Upper case part of a micro servo: it covers the gears, carries the output bearing and bolts to the user's panel. 100,000 a year; −20 to +60 °C.

Datum: centre of the lower rim, z up, mm.

- Case below: 22.5 × 11.5, R0.9, end spigots 0.6 high. Screws Ø1.2 at (±9.9, ±4.4) rise to z 3.5.
- Panel face z 1.8; two Ø4.2 grommet holes, pitch 27.8; at most 35 over all.
- Output axis x −5.45: wheels Ø9.9 to z 1.75 and Ø9.6 to z 5.75; bearing 5 × 8 × 2 from z 7.7, 72 N radial, also takes upward pull; shaft Ø5 leaves at z 10.5.
- Stop tab there: 1.4 wide, 4.9 reach, z 5.75–7.45; stop it 100° either side of −x at 0.275 N m.
- Pin axis x 0.55: wheel Ø9.35 to z 3.2, pinion Ø3.5 to z 6, collar Ø2.3 held down at z 7.7; pin Ø1.2 to z 9.5, 37 N.
- Label 5.5 × 9 × 0.1 at x 7.5, sunk.

The bearing's load should reach the panel without crossing a joint, so bearing seat and ears are one moulding, in PA6-GF30 for stiffness.

The turret follows from the 9.6 mm wheel: a 10 mm room and walls of about 0.7 mm make 11.4 mm. Beside the 9.9 mm wheel the room is eased to 10.2 mm.

The bearing is pressed 0.03 mm tight against a shoulder. A 7 mm relief above lets only its outer ring touch, so a pull does not rub the inner one. The pin ends in a blind seat under a pip, joined to the bearing's disc by a low tie.

The tab runs in a track above the wheel, and the track's two ends are the stops. The bearing has to enter past them, so they start about 4 mm from the axis. At stall they see about 50 MPa.

Ears are 1.8 mm thick with two sloping ribs each. They span 31.4 mm, so the grommet holes break out through the ends. The parting line runs under the ears.

CAD program (CadQuery, mm):

```python
"""Top cover."""

import math
import cadquery as cq

LENGTH, WIDTH, CORNER_R = 22.5, 11.5, 0.9
WALL, DRAFT, INSIDE_R = 0.8, 0.5, 0.2
SEAM_BREAK = 0.1
SEAT_GRIP, PIN_GRIP = 0.03, 0.01  # every round seat that places a gear's axis is a light press fit
LEAD_IN = 0.2
SEAT_LEAD_IN = 0.3
SCREW_X, SCREW_Y = 9.9, 4.4
SCREW_PLACES = [(sx * SCREW_X, sy * SCREW_Y) for sx in (-1, 1) for sy in (-1, 1)]
SCREW_HOLE_D = 1.4
PILOT_D = 1.0
PILOT_DEPTH = 4.2
POST_R = 1.4
STAGES = [(0.2, 9, 45, 0.38, 0.04), (0.2, 12, 48, 0.4, 0.04), (0.25, 12, 36, 0.45, 0.03), (0.25, 11, 37, 0.45, 0.03)]
CENTRES = [module * (pinion + wheel) / 2 for module, pinion, wheel, shift, backlash in STAGES]
OUTPUT_X = -5.45
PIN_X = OUTPUT_X + CENTRES[3]
TRAVEL, OVERTRAVEL = 90, 10  # the controller's range each way (400 microseconds of pulse give 40), and how far the hard stops lie beyond it
THRUST_H = 0.2
GEAR_GAP = 0.25
WHEEL_T = [0.6, 0.7, 1.2]
WHEEL_Z = [THRUST_H + sum(WHEEL_T[:k]) + k * GEAR_GAP for k in range(3)]
OUTPUT_Z, OUTPUT_T = WHEEL_Z[2] + WHEEL_T[2] + GEAR_GAP, 2.3
CEILING_Z = 7.7
PIN_D = 1.2
EAR_SPAN, EAR_Z, EAR_T, EAR_EDGE_R = 31.4, 1.8, 1.8, 0.15
MOUNT_PITCH, MOUNT_D, EAR_TIP_R = 27.8, 4.2, 0.2  # takes the micro servo's grommets and M2 screws
RIB_SPAN, RIB_PITCH, RIB_W, RIB_H, RIB_SLOPE = 27.0, 10.0, 1.8, 1.0, 12
DECK_Z, DECK_EDGE_R = 5.8, 0.35
TURRET_D, TURRET_Z, TURRET_EDGE_R = 11.4, 9.4, 0.2
LOBE_D, LOBE_BLEND_R = 5.8, 0.5
DISC_D, DISC_Z, DISC_EDGE_R = 9.1, 10.5, 0.15
PIP_D, TIE_W, TIE_DROP, TIE_BLEND_R = 2.3, 2.0, 0.25, 0.25
SHAFT_HOLE_D = 5.2
LABEL_X = 7.5
LABEL_L = 5.5
LABEL_W = 9.0
LABEL_R = 0.9
LABEL_PLAY = 0.1
RECESS_DEPTH = 0.15
TURRET_ROOM_D, LOBE_ROOM_D, WHEEL_ROOM_D = 10.0, 4.3, 10.2
BEARING_RELIEF_D, BEARING_RELIEF_H, BEARING_ENTRY_D = 7.0, 0.1, 8.05
BEARING_D = 8.0
BEARING_W = 2.0
TAB_W = 1.4
STOP_Z = OUTPUT_Z + OUTPUT_T + GEAR_GAP
SLOPE = math.tan(math.radians(DRAFT))


def level(z, x=0.0):
    return cq.Workplane("XY", origin=(x, 0, z))


def facing_down(z):
    return cq.Workplane(cq.Plane((0, 0, z), (1, 0, 0), (0, 0, -1)))


def polar(radius, angle):
    return radius * math.cos(angle), radius * math.sin(angle)


def drafted(outline, z, height):
    """A prism on a level outline that narrows by the mould's draft."""
    far_end = outline(SLOPE * height).moved(cq.Location(cq.Vector(0, 0, height)))
    return level(z).placeSketch(outline(), far_end).loft(ruled=True)


def rounded(length, width, radius):
    return cq.Sketch().rect(length, width).vertices().fillet(radius).reset()


def room_outline(inset=0.0):
    """The inside of the case at a rim, with a post in each corner."""
    return (
        cq.Sketch()
        .rect(2 * (SCREW_X - POST_R - inset), WIDTH - 2 * (WALL + inset))
        .rect(LENGTH - 2 * (WALL + inset), 2 * (SCREW_Y - POST_R - inset))
        .clean()
        .vertices()
        .filter(lambda v: abs(v.X) < SCREW_X and abs(v.Y) < SCREW_Y)
        .fillet(POST_R + inset)
        .reset()
        .vertices()
        .filter(lambda v: max(abs(v.X) - SCREW_X, abs(v.Y) - SCREW_Y) > INSIDE_R)
        .fillet(2 * INSIDE_R - inset)
        .reset()
    )


def ear_outline(inset=0.0):
    """Both ears in one plate, with mounting holes that break out through the ends."""
    return (
        rounded(EAR_SPAN - 2 * inset, WIDTH - 2 * inset, CORNER_R - inset)
        .push([(-MOUNT_PITCH / 2, 0), (MOUNT_PITCH / 2, 0)])
        .circle(MOUNT_D / 2 + inset, mode="s")
        .reset()
        .clean()
        .vertices()
        .filter(lambda v: abs(v.Y) < MOUNT_D / 2 and abs(v.X) > MOUNT_PITCH / 2)
        .fillet(EAR_TIP_R - inset)
        .reset()
    )


def track_outline():
    """What the stop tab sweeps, about the output's axis: a disc, less the wedge whose two faces are the hard stops."""
    apex = TAB_W / 2 / math.cos(math.radians(TRAVEL + OVERTRAVEL - 90))
    dx, dy = polar(TURRET_D, math.radians(180 - TRAVEL - OVERTRAVEL))
    return (
        cq.Sketch()
        .circle(TURRET_ROOM_D / 2)
        .polygon([(apex, 0), (apex + dx, -dy), (TURRET_D, 0), (apex + dx, dy), (apex, 0)], mode="s")
    )


def top_cover_skin():
    """The outside of the top cover, solid: deck, ears, turret and lobe."""
    # Body and skirt, parted under the ears
    outline = rounded(LENGTH, WIDTH, CORNER_R)
    body = level(EAR_Z).placeSketch(outline).extrude(DECK_Z - EAR_Z, taper=DRAFT).faces(">Z").edges().fillet(DECK_EDGE_R)
    skirt = level(EAR_Z).placeSketch(outline).extrude(-EAR_Z, taper=DRAFT).faces("<Z").edges().chamfer(SEAM_BREAK)
    # Ears, whose holes break out through the ends, and two sloping ribs on each, flush with the sides
    ears = drafted(ear_outline, EAR_Z, EAR_T).faces(">Z").edges().fillet(EAR_EDGE_R)
    ribs = (
        level(EAR_Z + EAR_T - EAR_EDGE_R)
        .pushPoints([(0, -RIB_PITCH / 2), (0, RIB_PITCH / 2)])
        .slot2D(RIB_SPAN, RIB_W)
        .extrude(EAR_EDGE_R + RIB_H, taper=RIB_SLOPE)
        .faces(">Z")
        .edges()
        .fillet(EAR_EDGE_R)
        .intersect(level(EAR_Z).rect(EAR_SPAN, WIDTH).extrude(DECK_Z, taper=DRAFT))
    )
    # Turret over the output gear, blended into the lobe over the last pinion
    turret_outline = (
        cq.Sketch()
        .push([(OUTPUT_X, 0)])
        .circle(TURRET_D / 2)
        .reset()
        .push([(PIN_X, 0)])
        .circle(LOBE_D / 2)
        .reset()
        .clean()
        .vertices()
        .filter(lambda v: OUTPUT_X < v.X < PIN_X)
        .fillet(LOBE_BLEND_R)
        .reset()
    )
    turret = (
        level(DECK_Z - DECK_EDGE_R)
        .placeSketch(turret_outline)
        .extrude(TURRET_Z - DECK_Z + DECK_EDGE_R, taper=DRAFT)
        .faces(">Z")
        .edges()
        .fillet(TURRET_EDGE_R)
    )
    # Disc over the bearing, pip over the gear pin, and the tie between them
    disc = level(TURRET_Z, OUTPUT_X).circle(DISC_D / 2).extrude(DISC_Z - TURRET_Z, taper=DRAFT).faces(">Z").edges().fillet(DISC_EDGE_R)
    pip = level(TURRET_Z, PIN_X).circle(PIP_D / 2).extrude(DISC_Z - TURRET_Z, taper=DRAFT).faces(">Z").edges().fillet(DISC_EDGE_R)
    tie_outline = (
        cq.Sketch()
        .push([(OUTPUT_X, 0)])
        .circle(DISC_D / 2)
        .reset()
        .push([((OUTPUT_X + PIN_X) / 2, 0)])
        .rect(PIN_X - OUTPUT_X, TIE_W)
        .reset()
        .clean()
        .vertices()
        .filter(lambda v: OUTPUT_X < v.X < PIN_X - PIP_D / 2)
        .fillet(TIE_BLEND_R)
        .reset()
    )
    tie = level(TURRET_Z).placeSketch(tie_outline).extrude(DISC_Z - TURRET_Z - TIE_DROP, taper=DRAFT)
    # Recess for the label
    recess = (
        level(DECK_Z, LABEL_X)
        .rect(LABEL_L + 2 * LABEL_PLAY, LABEL_W + 2 * LABEL_PLAY)
        .extrude(-RECESS_DEPTH)
        .edges("|Z")
        .fillet(LABEL_R + LABEL_PLAY)
    )
    return body.union(skirt).union(ears).union(ribs).union(turret).union(disc).union(pip).union(tie).cut(recess)


cover = top_cover_skin()

# Gear room, eased beside the largest wheel
cover = cover.cut(drafted(room_outline, 0, DECK_Z - WALL - RECESS_DEPTH).faces(">Z").edges().fillet(INSIDE_R))
cover = cover.cut(level(0, OUTPUT_X).circle(WHEEL_ROOM_D / 2).extrude(WHEEL_Z[1] + WHEEL_T[1] + 2 * GEAR_GAP, taper=DRAFT))

# Turret: round beside the output gear, then a track whose ends meet the stop tab beyond the controller's range
cover = cover.cut(level(0, OUTPUT_X).circle(TURRET_ROOM_D / 2 + SLOPE * STOP_Z).extrude(STOP_Z, taper=DRAFT))
track = track_outline()
cover = cover.cut(level(STOP_Z, OUTPUT_X).placeSketch(track).extrude(CEILING_Z - STOP_Z, taper=DRAFT))
lobe_room_w = LOBE_ROOM_D + 2 * SLOPE * CEILING_Z
cover = cover.cut(
    level(0, (OUTPUT_X + PIN_X) / 2).slot2D(PIN_X - OUTPUT_X + lobe_room_w, lobe_room_w).extrude(CEILING_Z, taper=DRAFT)
)

# The bearing is pressed in up to a shoulder that touches its outer ring only and takes a pull on the spline
seat_r, entry_r, seat_top = (BEARING_D - SEAT_GRIP) / 2, BEARING_ENTRY_D / 2, CEILING_Z + BEARING_W
seat = (
    cq.Workplane("XZ", origin=(OUTPUT_X, 0, 0))
    .polyline([
        (0, STOP_Z), (entry_r + LEAD_IN, STOP_Z), (entry_r + SLOPE * (CEILING_Z - STOP_Z), STOP_Z + LEAD_IN), (entry_r, CEILING_Z),
        (seat_r, CEILING_Z + SEAT_LEAD_IN), (seat_r, seat_top), (BEARING_RELIEF_D / 2, seat_top), (BEARING_RELIEF_D / 2, seat_top + BEARING_RELIEF_H),
        (SHAFT_HOLE_D / 2, seat_top + BEARING_RELIEF_H), (SHAFT_HOLE_D / 2, DISC_Z), (0, DISC_Z),
    ])
    .close()
    .revolve(360, (0, 0, 0), (0, 1, 0))
)
cover = cover.cut(seat)

# Over the track the seat's mouth has a lead-in of its own
mouth = (
    level(CEILING_Z, OUTPUT_X)
    .circle(seat_r + SEAT_LEAD_IN)
    .extrude(SEAT_LEAD_IN, taper=45)
    .intersect(level(STOP_Z, OUTPUT_X).placeSketch(track).extrude(DISC_Z - STOP_Z, taper=DRAFT))
)
cover = cover.cut(mouth)

# Seat of the gear pin, and pilot holes for the case screws
cover = (
    cover.copyWorkplane(facing_down(CEILING_Z))
    .pushPoints([(PIN_X, 0)])
    .cskHole(PIN_D - PIN_GRIP, PIN_D + 2 * LEAD_IN, 90, DISC_Z - WALL - CEILING_Z)
)
cover = (
    cover.copyWorkplane(facing_down(0))
    .pushPoints(SCREW_PLACES)
    .cskHole(PILOT_D, SCREW_HOLE_D, 60, PILOT_DEPTH)
)

result = cover
```
